Nine ultraviolet tubes shine up through a glass plate to light a gel. Much of their light goes down or sideways; this part sends it back up.

- It rests on four standoffs with M3 threads, at ±28.5 mm across the tubes and ±90 mm along them. Heights below are from their tops.
- The tubes are 15.5 mm in diameter and lie 19 mm apart, the outer ones 76 mm from the middle. Their axes are 11 mm high.
- Reflect both 302 and 365 nm.
- Tube holders begin 106.3 mm from the middle, along the tubes. The lamp tray's walls stand 90.5 mm from the middle, across them.
- A glass frame lies 34 mm high. A ballast ends 1.5 mm below the standoffs' tops.
- The tubes draw 6 W each and warm the space.
- 600 a year are needed.

Bare aluminium reflects well at both 302 and 365 nm, while common white paint absorbs much of that light. So the reflector is 5052-H32 sheet, polished and left unpainted. It is 1 mm thick, laser cut and given two folds.

The floor runs under all nine tubes, 2.25 mm below them. At each side a wall rises to 24 mm, about 5 mm above the tubes' tops, to catch what the outer tubes throw sideways. The walls lean out by 14 degrees and so turn a level ray upward by twice that. A ray more than 3.4 mm above the tubes' axes then clears the outer tube and goes on to the glass; a lower one strikes that tube again. An upright wall would send them all straight back into the tubes.

The walls pass the outer tubes with 1.1 mm to spare and stay 1 mm inside the tray. A length of 200 mm leaves 6.3 mm to the holders at each end.

Four 3.4 mm holes match the standoffs. They lie midway between tubes, where the screw heads have room.

The model, in OpenSCAD:

```openscad
// Reflector.

$fn = 96;

eps = 0.01;

M3_CLEAR = 3.4;
T = 1;

LENGTH = 200;
BEND = [83, 0.5];  // centre line of the sheet
EDGE = [89, 24];
REFLECTOR_HOLES = [57, 180];  // between the tubes


// Points on an arc about c, from angle a0 to a1.
function arc(c, r, a0, a1, steps = 24) =
    [for (i = [0:steps])
        let (a = a0 + (a1 - a0) * i / steps)
        c + r * [cos(a), sin(a)]];


// Four places on a rectangle a by b.
module grid(a, b) {
    for (i = [-1, 1], j = [-1, 1])
        translate([i * a / 2, j * b / 2, 0])
            children();
}


// Sheet with both sides bent up at an inner radius of one thickness.
module profile() {
    angle = atan2(EDGE[1] - BEND[1], EDGE[0] - BEND[0]);
    normal = [sin(angle), -cos(angle)];
    centre = BEND + 1.5 * T * [-tan(angle / 2), 1];

    right = concat(
        arc(centre, 2 * T, -90, angle - 90),
        [EDGE + normal * T / 2, EDGE - normal * T / 2],
        arc(centre, T, angle - 90, -90)
    );
    left = [for (i = [len(right) - 1:-1:0]) [-right[i][0], right[i][1]]];

    polygon(concat(right, left));
}


difference() {
    rotate([90, 0, 0])
        linear_extrude(height = LENGTH, center = true)
            profile();

    grid(REFLECTOR_HOLES[0], REFLECTOR_HOLES[1])
        translate([0, 0, -eps])
            cylinder(d = M3_CLEAR, h = T + 2 * eps);
}
```
